Each large joint of a robot arm has its circuit board under a removable cap. The seam between cap and housing slants across the round body. This seal closes it against spray.

Seen along the body's axis:
- Housing end: a ring face, 96 inside and 104 outside diameter.
- The cap has a thin outer skirt with a 102 bore that surrounds the seal.
- The seam plane is tilted 15° from square to the axis.
- Gap left for the seal, square to the seam: 1.4 mm, set by three posts inside, onto which the cap's three screws pull it down.
- Cap's face over the seal: from 95 diameter out to the skirt; inside that, a locating lip enters the housing's bore. Over about 100° on the housing's tallest side, where cables pass, there is no lip, and the face starts only at 99 diameter.

The cap is a light plastic shell, so the seal must close with little force. It will be opened for service. 120 a year.

A slanting cut through a round body is an ellipse, so a round ring would hang into the bore on one axis or stick out past the rim on the other. Both outlines are therefore stretched by 1 / cos 15° along the slope. The hole measures 96 × 99.4 and the outside 101.4 × 105.0.

Seen along the axis, that makes a ring 2.7 wide. It starts at the housing's bore and stays 0.3 mm inside the skirt, which shields it from a direct jet. Closed-cell EPDM sponge, 2 mm thick, is squeezed by 30% in the 1.4 mm gap. Where the cables pass, the cap presses only the ring's outer 1.2 mm; the line of contact is narrower there, but unbroken. Three small screws can do that without bowing a plastic cap. The ring is cut flat from sheet, and no tool is needed beyond a simple knife.

The part in build123d (millimetres):

```python
"""Large cap gasket."""

import math
from types import SimpleNamespace
from build123d import *

LARGE = SimpleNamespace(
    r=52, axis=60, branch=64.5, branch_r=50.5, blend=4, seam=99, slant=15, end=132, cap_round=10, inner_r=48, bore_r=49, mouth_r=47,
    spigot=10.5, socket=10.8, band=10, radial=(16, 4, 9), register=(43.2, 2),
    pocket=(38, -3), output_seal=(90, 98, 4), bearing=(5, 20), bearing_r=(10, 36), module=(45.75, 12, 25), ledge=(27, 36),
    hub=(15, 8, 6, 30), boss=(20, 7), gear=(42, 52), gear_r=42.5, pilot=(33, 2), cup_r=31, gear_bolts=(37.5, 8, 4, 35),
    sleeve_r=41.5, sleeve_end=89, ball=(25, 37, 7), balls_at=(56, 87), stator=(21, 34.5, 66, 85), rotor_r=14, shaft_bore=8.5, tube=(15, 12.7),
    winding=(22, 31.5, 5.5), winding_gap=1.5, walls=(63, 86.5), wave_strip=(3.4, 0.7),
    rotor_seal=(25, 32, 4), tube_seal=(15, 21, 3), tube_ball=(15, 21, 4), lead_way=((30.5, 90), (36.7, 101)), notch=(31.5, 7),
    brake=(95.5, 99, 108), brake_r=30, rings=(109, 111.5, 114), ring_r=16, post_r=38, board_r=44, board_flat=36, board_hole=10,
    board_z=117, cap_post=8, core_d=2.4, lead_r=45.3, plug_rise=3)
j = LARGE

stretch = 1 / math.cos(math.radians(j.slant))
with BuildPart() as gasket:
    with BuildSketch():
        Ellipse((j.r - 1.3) * stretch, j.r - 1.3)
        Ellipse(j.inner_r * stretch, j.inner_r, mode=Mode.SUBTRACT)
    extrude(amount=2)

result = gasket.part
```
